Two gearmotors that drive the rollers of a rice former need a common mount which a depot can draw out of the rear with both motors on it (1,500 a year). Seen from the front, as x from the centreline and height above the counter, the motor axes are at (−64.7, 89) and (74, 146.9), each motor 42 mm across, with a 25 mm pilot and four M4 holes on a 35 mm circle; four posts with M4 threads end at (−25, 74), (62, 76), (−78, 184) and (78, 184). A light barrier hangs from two M3 screws at (22.1, 86) and (38.1, 86), with its fork astride the rim of a disc just ahead of the plate, and its lead must pass through nearby. The rear opening spans 94.5 either side and starts at height 65.5, a circuit board's plugs reach in to x 85 below height 120, and a jam loads the lower motor's pinion with 140 N about 19 mm ahead of the plate, or the upper one's with 100 N about 30 mm ahead.

Drawing out through the rear sets the outline. The plate runs from x −87 to 93 and from height 66 to 192, just inside the opening. The upper motor is not: its case reaches x 74 + 21 = 95, about 0.5 mm past the opening's edge. So once the pinions have left the gears, the plate is shifted about 4 mm toward −x, where 7.5 mm are free, and then comes out with both motors. Before that, the light barrier is unscrewed from behind and lowered off its disc. Its lower right side steps in to x 72 below height 125, which clears the board's plugs by 13 mm.

The worse jam bends the plate with about 100 × 30 = 3,000 N mm at the upper motor. I use 2 mm stainless 304, with the four posts spread round the motors.

Post holes are 4.2 mm, close on M4, because they position the pinions. The 25.2 mm pilot holes centre the motors, so their own screw holes can be an easy 4.5. A window of 111 by 60 mm between the motors lets a technician see and grease the gears without taking the plate out. An 18 mm hole beside the light barrier takes a grommet for its lead.

The part is flat, so one laser program makes all of it, and every hole comes from the same setting.

The part in CadQuery (millimetres):

```python
"""Motor plate. With its motors it draws out through the rear opening, shifted a little toward -x, clear of the main board, and lays the gears open."""

from math import cos, radians, sin
import cadquery as cq

FORM_Z = 118
FEED_Z = 175
MODULE = 1.5
FORM_TEETH = 40
FEED_TEETH = 45
PINION_TEETH = 20
MESH_PLAY = 0.2  # added to each centre distance, for the scatter of laser-cut holes and moulded teeth
DISC_SLOT_R = 25
MOTOR_PILOT = 25
MOTOR_PCD = 35
POSTS = [(-25, 74), (62, 76), (-78, 184), (78, 184)]
MOTOR_PLATE_T = 2
INDEX_HOLE = 18
SENSOR_PITCH = 16
BOARD_Z = 30
BOARD_H = 90
M3_CLEAR = 3.4
M4_CLEAR = 4.5
M4_CLOSE = 4.2
SIDES = (-1, 1)


def polar(centre, length, angle):
    return centre[0] + length * cos(radians(angle)), centre[1] + length * sin(radians(angle))


def centres(teeth_a, teeth_b):
    return MODULE * (teeth_a + teeth_b) / 2 + MESH_PLAY


FORM_X, FEED_X = centres(FORM_TEETH, FORM_TEETH) / 2, centres(FEED_TEETH, FEED_TEETH) / 2
ROLLERS = [(-FORM_X, FORM_Z), (FORM_X, FORM_Z), (-FEED_X, FEED_Z), (FEED_X, FEED_Z)]
FORM_MOTOR = polar(ROLLERS[0], centres(FORM_TEETH, PINION_TEETH), 220)
FEED_MOTOR = polar(ROLLERS[3], centres(FEED_TEETH, PINION_TEETH), -35)
INDEX_SENSOR = (FORM_X, FORM_Z - DISC_SLOT_R - 7)
INDEX_LEAD = (0, INDEX_SENSOR[1])


def motor_holes(centre):
    return [polar(centre, MOTOR_PCD / 2, a) for a in (45, 135, 225, 315)]


def sensor_holes(centre, angle=0):
    return [polar(centre, s * SENSOR_PITCH / 2, angle) for s in SIDES]


(_, low), (right, _), (left, high), _ = POSTS
wing, step = FEED_MOTOR[0] + 19, BOARD_Z + BOARD_H + 5
plate = (
    cq.Workplane("XY")
    .polyline([(left - 9, low - 8), (right + 10, low - 8), (right + 10, step), (wing, step), (wing, high + 8), (left - 9, high + 8)])
    .close()
    .extrude(MOTOR_PLATE_T)
    .edges(cq.selectors.NearestToPointSelector((right + 10, step, MOTOR_PLATE_T / 2)))
    .fillet(4)
    .edges("|Z")
    .edges("<X or >X or <Y")
    .fillet(8)
)

# to see and grease the mesh
window = (
    cq.Workplane("XY", origin=(-66, FORM_Z - 4, 0))
    .box(45 + 66, high - 10 - (FORM_Z - 4), MOTOR_PLATE_T, centered=False)
    .edges("|Z")
    .fillet(8)
)
plate = plate.cut(window)

for d, places in ((MOTOR_PILOT + 0.2, [FORM_MOTOR, FEED_MOTOR]), (M4_CLOSE, POSTS), (M4_CLEAR, motor_holes(FORM_MOTOR) + motor_holes(FEED_MOTOR)),
                  (M3_CLEAR, sensor_holes(INDEX_SENSOR)), (INDEX_HOLE, [INDEX_LEAD])):
    plate = plate.cut(cq.Workplane("XY").pushPoints(places).circle(d / 2).extrude(MOTOR_PLATE_T))

result = plate
```
